Cables enter a 690 V, 125 A switch at the top and bottom of each pole. One conductor, turned over for the other end, must lead from the cable to the moving contact. Datum, in mm: pole centre x 0, mounting face y 0, rotor axis y 32, z 0.
- Cable lug for M6, bolted at z 58 with the bolt along y.
- The housing wall, z 45.5 to 47.5, has an opening 19.8 wide, y 22.85 to 26.15.
- Housing posts hold the conductor between x 5.9 and 9.1 at y 14, z 25.
- A pair of sprung knives, 10 wide and 3 apart, closes onto it in the plane x 7.5. They lie at 45°, up and to the rear, and reach 20.5 from the axis.
- When open, the knives lie square to that line, their edges 5 from the axis; the air gap must be at least 8.
- Cable pull must not reach the contact.
- 240,000 a year.

The cable bolts to a face square to y, while the knives close on a plane square to x. One strip of 3 mm copper, bent once through 90°, joins the two without a joint to heat up. It is made in a progressive die and silver plated. The bend has an inside radius of 3 mm, one thickness, and a relief notch parts it from the lug.

The contact tongue is 11 mm wide, so it covers the 10 mm knives. Its tip stands 14 mm from the axis, which leaves 14 - 5 = 9 mm of air when open and 6.5 mm of overlap when closed.

Between tongue and bend the neck is 9.5 × 3 = 28.5 mm², or 4.4 A/mm² at 125 A.

The lug is 12 mm wide at its 6.6 mm bolt hole and 19.5 mm where it fills the housing's opening. Just inside the wall one edge steps out by a further 2.25 mm. That shoulder takes the pull of the cable.

The part in OpenSCAD (millimetres):

```openscad
// Terminal.

$fn = 96;

HALF = 47.5;
WALL = 2;
AXIS_Y = 32;
BAR = 3;
LUG_Y = 23;
LUG_TIP = 72.5;
LUG_BASE = 19.5;
BOLT_Z = 58;
BOLT_HOLE = 6.6;
STATION = 7.5;
TONGUE_R = 14;
TONGUE_W = 11;

function unit(v) = v / norm(v);

// The arc that rounds corner p between its neighbours a and b.
function corner_arc(a, p, b, radius) =
    let (
        u = unit(a - p),
        v = unit(b - p),
        half = acos(u * v) / 2,
        centre = p + unit(u + v) * radius / sin(half),
        from = p + u * radius / tan(half) - centre,
        start = atan2(from.y, from.x),
        turn = (cross(u, v) < 0 ? 1 : -1) * (180 - 2 * half),
        steps = max(2, ceil($fn * abs(turn) / 360))
    )
    [for (i = [0 : steps]) centre + radius * [cos(start + turn * i / steps), sin(start + turn * i / steps)]];

// A polygon; the third number of a point rounds that corner, 0 keeps it sharp.
module outline(points) {
    n = len(points);
    xy = [for (p = points) [p[0], p[1]]];
    polygon([
        for (i = [0 : n - 1])
            each points[i][2] > 0
                ? corner_arc(xy[(i + n - 1) % n], xy[i], xy[(i + 1) % n], points[i][2])
                : [xy[i]]
    ]);
}

// The two corners of a fixed contact's tip (y, z), toward the front (1) or the rear (-1).
function tongue(way) =
    let (r = TONGUE_R / sqrt(2), w = TONGUE_W / 2 / sqrt(2))
    [[AXIS_Y + way * (r - w), r + w, 2], [AXIS_Y + way * (r + w), r - w, 2]];

function along(corner, y) = [y, corner[1] + abs(y - corner[0]), 2];

BEND_X = STATION - 1.5 * BAR;
TERMINAL_BEND = [29, 42.5];
LUG_HALF = [
    [LUG_BASE / 2, 54, 0.5],
    [6, 54, 0.5],
    [6, LUG_TIP - 2, 0.5],
    [7.3, LUG_TIP - 2, 0.5],
    [7.3, LUG_TIP, 0]
];
LUG = [
    [BEND_X, TERMINAL_BEND[0], 0],
    [BEND_X, TERMINAL_BEND[1], 0],
    [BEND_X - 1.5, TERMINAL_BEND[1], 1],
    [BEND_X - 1.5, HALF - WALL + 0.1, 1],
    [LUG_BASE / 2, HALF - WALL + 0.1, 0.5],
    each LUG_HALF,
    for (i = [len(LUG_HALF) - 1 : -1 : 0]) [-LUG_HALF[i][0], LUG_HALF[i][1], LUG_HALF[i][2]],
    [-LUG_BASE / 2, HALF - WALL - 0.15, 0],
    [-12, HALF - WALL - 0.15, 0.5],
    [-12, TERMINAL_BEND[0], 1]
];
TERMINAL_TONGUE = [
    [LUG_Y - BAR, TERMINAL_BEND[1], 0],
    [15, TERMINAL_BEND[1], 1.5],
    [10.5, 34, 2],
    [10.5, 25, 2],
    [12.5, 18, 2],
    along(tongue(-1)[1], 12.5),
    tongue(-1)[1],
    tongue(-1)[0],
    [LUG_Y - BAR, 26, 2]
];

// The quarter bend of a conductor about (x, y).
module bar_bend(x, y, heights) {
    translate([x, y, heights[0]])
        rotate_extrude(angle = 90)
            translate([BAR, 0])
                square([BAR, heights[1] - heights[0]]);
}

union() {
    translate([0, LUG_Y + BAR, 0])
        rotate([90, 0, 0])
            linear_extrude(height = BAR)
                difference() {
                    outline(LUG);
                    translate([0, BOLT_Z])
                        circle(r = BOLT_HOLE / 2);
                }

    bar_bend(BEND_X, LUG_Y - BAR, TERMINAL_BEND);

    translate([STATION - BAR / 2, 0, 0])
        rotate([90, 0, 90])
            linear_extrude(height = BAR)
                outline(TERMINAL_TONGUE);
}
```
